Below a robot's force sensor hangs a slim electric gripper, and this part connects them. The sensor's measuring face is 74 mm across, with a central recess 24 mm wide and 3 mm deep. It has four M5 threads, 9 mm deep, 29 mm from the axis at 35, 145, 215 and 325°, and a 4.1 mm dowel hole, 4.5 mm deep, 28 mm out at 90°. The gripper's top is 28 by 56 mm, its long side toward 90°, with M4 threads 8 mm deep at ±8 and ±20 mm from the axis. With its fingers, camera, lamp and their bracket it weighs 0.6 kg; knocks may reach the sensor's limit of 8 N m. Both units must come off with ordinary keys. Make 500 a year.

Both neighbours have threads, so all the screws pass through this part and the order matters. First the gripper is screwed on from the sensor's side, with M4x20 whose heads sit in counterbores 5 mm deep. Then the M5x10 go up into the sensor from below. They stand 23.8 mm to the side of the axis, nearly 10 mm outside the gripper's flank, so a straight key reaches them while the camera's bracket is off. The gripper's lead leaves its flank 14 mm below its top, right under the screw at 35°, and is bent aside for the key.

The part is turned from 6061-T6 bar as a 74 mm plate, 9 mm thick, with a 2 mm spigot for the sensor's recess. Below it a pedestal with the gripper's own outline, 28 by 56 mm, is milled from the same piece. It is 10 mm high. The M5 heads sink 5 mm into the plate, leaving 4 mm under them and 6 mm of screw in the sensor.

A 4 mm dowel pressed in at 90° sets the angle to the sensor, so part and gripper, taken off together, return to the same place.

The part in CadQuery (millimetres):

```python
"""Gripper mount."""

import math
import cadquery as cq

FIT = 0.02  # off the radius of the spigot
DOWEL_LENGTH = 8
SENSOR_R = 37
SENSOR_PILOT = 12
SENSOR_DOWEL, SENSOR_DOWEL_AT = 4, (90, 28)  # diameter, and place as angle and radius, of the dowel that sets the angle to the sensor
MOUNT_PLATE, MOUNT_LENGTH, MOUNT_CIRCLE, MOUNT_SCREWS = 9, 19, 29, (35, 145, 215, 325)
GRIPPER_X = 28
GRIPPER_Y = 56
GRIPPER_CORNER = 2
GRIPPER_SCREWS = [(x, y) for x in (-8, 8) for y in (-20, 20)]
CLEAR = {2: 2.4, 2.5: 2.9, 3: 3.4, 4: 4.5, 5: 5.5, 6: 6.6, 8: 9}
POINT = 0.3  # a drill's point, in diameters


def polar(angle, radius):
    return radius * math.cos(math.radians(angle)), radius * math.sin(math.radians(angle))


def reamed_hole(d, depth, place):
    """Cutter for a blind reamed hole, with the deeper pilot drill that goes first."""
    r, core, deep = d / 2, d - 0.2, depth + 0.55
    return (
        cq.Workplane("XZ")
        .polyline([(0, 0.2), (r, 0.2), (r, -depth), (core / 2, -depth), (core / 2, -deep), (0, -deep - POINT * core)])
        .close()
        .revolve(360, (0, 0, 0), (0, 1, 0))
        .translate((*place, 0))
    )


plate = cq.Workplane("XY").circle(SENSOR_R).extrude(-MOUNT_PLATE).edges("%CIRCLE").chamfer(0.5)
spigot = cq.Workplane("XY").circle(SENSOR_PILOT - FIT).extrude(2).faces(">Z").edges().chamfer(0.4)

# a pedestal with the gripper's outline stays
pedestal = (
    cq.Workplane("XY")
    .workplane(offset=-MOUNT_PLATE)
    .rect(GRIPPER_X, GRIPPER_Y)
    .extrude(MOUNT_PLATE - MOUNT_LENGTH)
    .edges("|Z")
    .fillet(GRIPPER_CORNER)
)

top = cq.Workplane("XY")
underside = cq.Workplane(cq.Plane(origin=(0, 0, -MOUNT_PLATE), xDir=(1, 0, 0), normal=(0, 0, -1)))

result = (
    plate.union(spigot)
    .union(pedestal)
    .copyWorkplane(underside)
    .pushPoints([polar(-a, MOUNT_CIRCLE) for a in MOUNT_SCREWS])
    .cboreHole(CLEAR[5], 9.5, 5)
    .copyWorkplane(top)
    .pushPoints(GRIPPER_SCREWS)
    .cboreHole(CLEAR[4], 8, 5)
    .cut(reamed_hole(SENSOR_DOWEL - 0.02, DOWEL_LENGTH / 2, polar(*SENSOR_DOWEL_AT)))
)
```
